- This hand screw locks the door of a granulator whose knives run on for an estimated 30 s after switching off. Backing it out must first cut the power, then keep the operator busy.
- Datum: front face of the 20 mm steel block it screws into. The block will be tapped to suit, 10 mm thread at most.
- Limit switch: held down by the screw's tip 60 mm behind the datum; it opens when the tip has backed off 3 mm. That may take 5 turns at most.
- Inductive switch: looks at the screw from the side, 58 mm behind the datum and 6.5 mm from the axis.
- Door cleat: a tongue 23 to 33 mm behind the datum, with a 12 mm hole for the screw. At least 45 more turns must pass before the tip has left it.
- No power tool may fit the screw.
- Someone may heave at the locked door: 500 N across the screw at the tongue.
- Dusty workshop; 150 a year.

The travel is given, so the pitch alone sets the delay. I take M10 x 0.75. The switch opens after 3 / 0.75 = 4 turns. The tip then has 34 mm to go until it leaves the tongue, which is 45 turns. The standard 1.5 pitch would give only 23.

It is turned from free-cutting steel and zinc-plated. The inductive switch also senses steel from farther off than most metals. At the tongue's far side the 500 N acts 13 mm out from the block: 6,500 N·mm / 73 mm³ at the thread's root = 89 N/mm², which this steel carries.

The head is 30 across and 10 high, knurled for fingers. It has no slot or hexagon, so a power driver finds nothing to hold. Under it a neck of 8.8 x 4 mm, thinner than the thread's root, lets the thread run out so that the head seats flat. The tip has a 1.2 mm chamfer to find the thread and the tongue's hole.

CAD program (CadQuery, mm):

```python
"""Interlock screw."""

import cadquery as cq

INTERLOCK_LENGTH = 60
INTERLOCK_HEAD = (30, 10)
INTERLOCK_NECK = (8.8, 0, 4)  # diameter, from and to under the head

r, length, rim, height, (root, start, end) = 5, INTERLOCK_LENGTH, INTERLOCK_HEAD[0] / 2, INTERLOCK_HEAD[1], INTERLOCK_NECK

result = (
    cq.Workplane("XZ")
    .polyline([(0, -length), (r - 1.2, -length), (r, 1.2 - length), (r, -end), (root / 2, -end), (root / 2, -start),
               (rim - 1, 0), (rim, 1), (rim, height - 1), (rim - 1, height), (0, height)])
    .close()
    .revolve(360, (0, 0), (0, 1))
)
```
